A braided cable, 11 mm over its braid, leaves the end of a plastic tool handle and is bent every way in use. It needs a guide there that keeps it from kinking over the edge of the hole. A clamp further inside takes the pull, so only side load reaches your part.

The handle is two halves that close round the cable. Together they form an 18 mm hole through a 2.5 mm wall. Measured inward from the wall's outer face, a supporting rib starts at 5.1 mm and has a 14 mm hole. That holds at the seam of the halves: mould draft narrows the gap between wall and rib from 2.6 mm there to 2.2 mm at 11 mm from the seam. Between wall and rib there is room for 25 mm across. Outside, keep to 40 mm of length, so that the handle can still be stood down. Expect oil, grit and a warm workshop. We make 3,000 handles a year.

The guide has to bend with the cable yet stay in the handle without screws or glue. I mould it in TPE, which is flexible and needs no curing. The grade must resist oil, as soft TPU does: the common styrenic grades swell in it.

A flange, 22 mm across and 2.5 mm thick, lies between wall and rib. It has 0.1 mm of play at the seam and is squeezed by 0.3 mm where the gap narrows to 2.2 mm, which soft TPE takes easily. It overlaps the 18 mm hole by 2 mm all round and is trapped when the halves close. An 18 mm neck fills the hole.

Outside, the sleeve runs 30 mm and tapers from 18 to 15 mm. The wall gets thinner towards the tip, down to 1.5 mm, so the sleeve gives more there and spreads the bend instead of moving the kink to its end. The tip's outer edge is rounded to 0.7 mm.

The bore narrows from 13 to 12 mm, which lets the braid slide through at assembly and the core leave the mould.

The model, in CadQuery:

```python
"""Boot."""

import cadquery as cq

WALL = 2.5
BOOT_L = 30
BOOT_D = 18
BOOT_TIP = 15
BOOT_BORE = 12
BOOT_FLANGE = (22, 2.5)


lip, end = -WALL - BOOT_FLANGE[1], BOOT_L
boot = (
    cq.Workplane("XY")
    .polyline([
        (lip, BOOT_BORE / 2 + 0.5),
        (lip, BOOT_FLANGE[0] / 2),
        (-WALL, BOOT_FLANGE[0] / 2),
        (-WALL, BOOT_D / 2),
        (0, BOOT_D / 2),
        (end, BOOT_TIP / 2),
        (end, BOOT_BORE / 2),
    ])
    .close()
    .revolve(360, (0, 0, 0), (1, 0, 0))
    .faces(">X")
    .edges(cq.selectors.RadiusNthSelector(-1))
    .fillet(0.7)
)

result = boot
```
